Design the plain bearing on which a hardened steel gear of a small servo turns, at 170 rpm and up to 340 N sideways at stall, on a fixed, ground 2.00 mm steel pin. The gear's bore is 3.0 mm across and runs from z = 0 to 5.8 mm; below it another gear's end face runs against this part at z = -0.1, and above it a fixed brass face stands at z = 6.15, so the part also takes the thrust both ways with about 0.15 mm of float. It is greased for life, and 50,000 are built a year.

Steel on steel would risk seizing at this load, so a bronze sleeve goes between gear and pin. Phosphor bronze suits slow, greased running. Over the projected area the pressure is 340 / (2 x 6.1) = 28 MPa, at a sliding speed of only 0.02 m/s.

It is turned from bar. The outside is 3.015 mm, a light press into the gear, so that sliding takes place on the smooth pin. The bore is reamed to 2.02 mm, which leaves a wall of 0.5 mm. Pressing closes the bore a little, so it needs sizing again in place.

The sleeve is 6.1 mm long and stands out at both ends of the gear. Its foot is 0.1 mm proud and meets the gear below. At the top a flange, 4.0 mm across and 0.2 mm thick, runs under the brass face and stops the sleeve from creeping down through the gear.

CAD program (build123d, mm):

```python
"""Gear sleeve, the gear's bearing on its pin. Its foot takes the thrust of the gear below, and its flange runs under the fixed brass face.

The foot lies at z = 0 here, which is z = -0.1 in the brief.
"""

from build123d import *

wheel_gap = 0.4
standoff = 0.1
first_z, first_t, second_t, output_face, third_t = 15.7, 1.0, 1.2, 3.1, 2.3
press = 0.015
middle_pin_d = 2.0
running_play = 0.02
sleeve_d, sleeve_flange_d, sleeve_flange_t = 3.0, 4.0, 0.2  # bronze, in the gear's bore
bore_lead_in = 0.1
second_z = output_z = first_z + first_t + wheel_gap
third_pinion_z = second_z + second_t + wheel_gap
output_top = third_pinion_z + output_face
third_z = output_top + wheel_gap
third_top = third_z + third_t
sleeve_z, sleeve_top = third_pinion_z - standoff, third_top + sleeve_flange_t


def turned(*points):
    """A half section through (radius, z) points, to be revolved about z."""
    with BuildSketch(Plane.XZ) as section:
        Polygon(*points, align=None)
    return section.sketch


def bore_section(bore_d, height):
    """A through bore with a lead-in at each end."""
    r = bore_d / 2
    return turned((0, 0), (r + bore_lead_in, 0), (r, bore_lead_in), (r, height - bore_lead_in), (r + bore_lead_in, height), (0, height))


height, r = sleeve_top - sleeve_z, (sleeve_d + press) / 2
with BuildPart() as sleeve:
    revolve(turned((0, 0), (r - bore_lead_in, 0), (r, bore_lead_in), (r, height - sleeve_flange_t), (sleeve_flange_d / 2, height - sleeve_flange_t), (sleeve_flange_d / 2, height), (0, height)))
    revolve(bore_section(middle_pin_d + running_play, height), mode=Mode.SUBTRACT)

result = sleeve.part
```
